A dust bin's hinged top must close airtight against 2,000 Pa, with two small finger catches and a hinge to hold it, and open daily for years. The seal sits on the top's rim, a flat face about 2.3 mm wide, and meets a ridge on the bin 0.8 mm wide and 1.1 high; shut, rim and ridge are 1.7 mm apart. Measured from the middle of the robot vacuum cleaner, y forward, the ridge runs along y −43.75 and x ±113.75, back to y −81.6 on the right and −104.6 on the left. On the right it steps in to x 100.6. It then follows a radius of 150.6 about the origin, and passes round the fan's bay: circles of radius 31.7 at (0, −113.5) and 9.4 at (±33, −149), joined by tangents. 20,000 a year.

Weak catches call for a soft seal that is squeezed over little area. I use closed-cell sponge foam 2.5 mm thick, which gives about 20 kPa at 30% squeeze; open cells would let air through even when squeezed. The ridge leaves it 1.7 mm, so it is pressed by 0.8 mm, or 32%. Beside the ridge the gap is 2.8 mm, so the rest of the foam doesn't touch the bin, though the ridge drags some of it up toward the rim.

The ridge is some 690 mm long: 690 × 0.8 mm × 0.02 N/mm² = 11 N for the foam right over the ridge. The foam dragged up beside it counts too, by estimate as 0.4 to 0.8 mm more ridge on each side: 690 × 1.6 to 2.4 mm × 0.02 N/mm² = 22 to 33 N for the whole top, shared by catches and hinge. They must be sized for the 33 N.

The band is 3.1 mm wide and follows the ridge's line, 1.2 mm outside it and 1.9 inside. The extra width lies toward the dust, since the bin's own outside limits the other edge. A closed ring cut in one piece has no joint to leak. A steel-rule die makes it from sheet, and it is glued to the rim.

CAD program (FreeCAD, mm):

```python
"""Top seal."""

import math
import FreeCAD as App
import Part
from FreeCAD import Vector

BIN_X = 115
BIN_FRONT = -42.5
BIN_R = 162.2
FAN = (0, -113.5)
FAN_D = 58
DUCT_R = 152
DUCT_END = -106
TOP_SEAL_T = 2.5
CONTACT_Y = -92


def polar(r, angle, centre):
    return Vector(centre[0] + r * math.cos(math.radians(angle)), centre[1] + r * math.sin(math.radians(angle)), 0)


def heading(a, b):
    return math.degrees(math.atan2(b[1] - a[1], b[0] - a[0]))


FAR = 200  # beyond the body


def rect(x0, x1, y0, y1):
    return Part.makeBox(x1 - x0, y1 - y0, TOP_SEAL_T, Vector(x0, y0, 0))


def belted(circles, grow=0):
    """A plate with the outline of a belt round circles (x, y, r), listed anticlockwise."""
    ring = [(x, y, r + grow) for x, y, r in circles]
    pairs = list(zip(ring, ring[1:] + ring[:1]))
    ways = [heading(a, b) - math.degrees(math.acos((a[2] - b[2]) / math.dist(a[:2], b[:2]))) for a, b in pairs]
    edges = []
    for (a, b), way, onward in zip(pairs, ways, ways[1:] + ways[:1]):
        start, end = polar(b[2], way, b), polar(b[2], onward, b)
        middle = polar(b[2], way + (onward - way) % 360 / 2, b)
        edges.append(Part.LineSegment(polar(a[2], way, a), start).toShape())
        edges.append(Part.Arc(start, middle, end).toShape())
    return Part.Face(Part.Wire(edges)).extrude(Vector(0, 0, TOP_SEAL_T))


def bin_outline(inset=0):
    plate = rect(inset - BIN_X, BIN_X - inset, -FAR, BIN_FRONT - inset)
    plate = plate.common(Part.makeCylinder(BIN_R - inset, TOP_SEAL_T))
    corners = [e for e in plate.Edges if e.BoundBox.ZLength > TOP_SEAL_T / 2]
    return plate.makeFillet(max(4 - inset, 1), corners)


def clean_side(grow=0):
    """The fan's bay, the duct along the grilles and the corner with the contacts."""
    bay = belted([(*FAN, FAN_D / 2 + 1.3), (-33, -149, 8), (33, -149, 8)], grow)
    duct = rect(-FAR, FAR, -FAR, DUCT_END + grow).cut(Part.makeCylinder(DUCT_R - grow, TOP_SEAL_T))
    contacts = rect(102 - grow, FAR, -FAR, CONTACT_Y + 9 + grow)
    return [bay, duct, contacts]


def dust_room(grow=0):
    """The dust room, out to the middle of its sealing ridge."""
    room = bin_outline(1.25 - grow)
    for part in clean_side(1.4 - grow):
        room = room.cut(part)
    return room


result = dust_room(1.2).cut(dust_room(-1.9)).removeSplitter()
Part.show(result)
```
